A robot's vacuum gripper hangs two suction bars under a centre plate. Two of these members, side by side, carry the bars out to the left and right. That makes 600 a year.

Positions along the member, from its middle:
- The centre plate lies on top, 640 mm long and 12 mm thick, with holes for M8 at ±90 and ±190.
- A saddle plate for each suction bar hangs underneath at ±460. It is 110 mm wide, with two holes for M8, 35 mm to each side of its middle.
- Each saddle pulls down with about 0.5 kN, and twice that when the arm brakes.
- The height between plate and saddles should stay under 100 mm, as it moves the load away from the wrist.
- Every kilogram here is taken from the robot's payload.
- Wood dust, room temperature.

Stiffness for little weight is what counts, and the fixings should need no drilling. A slotted aluminium profile, 40 x 80 mm, gives both: M8 nuts slide into its slots, top and bottom, and sit wherever the plates' holes are.

It stands upright. The centre plate bends far more easily than the member, so the inner plate screws carry most of the load. From there to the saddle's middle is 370 mm, so 1 kN gives 0.37 kN m. With a section modulus of about 28,000 mm³ that is about 13 MPa, and the member, which also bends between the screws, sags by roughly 0.4 mm at the saddle.

The section has six 8 mm slots and a hollow in the middle, and one member weighs about 5.2 kg. The length is 1,060 mm, which leaves 15 mm beyond each saddle. 6063-T6 is the usual alloy for such extrusions, so a stock profile serves and no die has to be paid for. Bars are sawn to length, and the end edges are broken by 0.4 mm because hands meet them.

The model, in build123d:

```python
"""Spar."""

from build123d import *

Z = Vector(0, 0, 1)
CUT = Mode.SUBTRACT
EDGE_BREAK = 0.4  # on cut edges that a hand meets


def both(half, middle=0):
    return middle - half, middle + half


SPAR_L = 1060
SPAR_W = 40
SPAR_H = 80
SLOT_LIP, SLOT_DEEP = 4.5, 12.2


def outline(corners):
    """A sketch through corners (u, v), rounded where a corner has a third number."""
    with BuildSketch() as sketch:
        Polygon(*[c[:2] for c in corners], align=None)
        for u, v, radius in (c for c in corners if len(c) > 2):
            fillet(sketch.vertices().sort_by_distance((u, v, 0))[0], radius)
    return sketch.sketch


def prism(sketch, plane, start, end, mode=Mode.ADD):
    extrude(plane.offset(start) * sketch, amount=end - start, dir=plane.z_dir, mode=mode)


def spar_section():
    """Outline and hollows of a 40 x 80 profile with six 8 mm slots."""
    flank = [(4.3, SLOT_DEEP), (8, 8.5), (8, SLOT_LIP), (4.1 + EDGE_BREAK, SLOT_LIP), (4.1, SLOT_LIP - EDGE_BREAK), (4.1, EDGE_BREAK), (4.1 + EDGE_BREAK, 0)]
    slot = [(-u, v) for u, v in flank[::-1]] + flank
    w, h = SPAR_W / 2, SPAR_H / 2
    half = [(2 - w, -h), *((u, v - h) for u, v in slot), (w - 2, -h), (w, 2 - h), *((w - v, u + at) for at in both(w) for u, v in slot), (w, h - 2)]
    hollow = [(-16, -8), (16, -8), (16, 8), (-16, 8)]
    return half + [(-u, -v) for u, v in half], [hollow]


def extrusion(section, plane, length):
    outside, hollows = section
    prism(outline(outside), plane, *both(length / 2))
    for hollow in hollows:
        prism(outline(hollow), plane, *both(length / 2), CUT)


with BuildPart() as spar:
    extrusion(spar_section(), Plane.YZ.shift_origin(Z * -SPAR_H / 2), SPAR_L)
    chamfer(spar.faces().filter_by(Axis.X).edges(), EDGE_BREAK)

result = spar.part
```
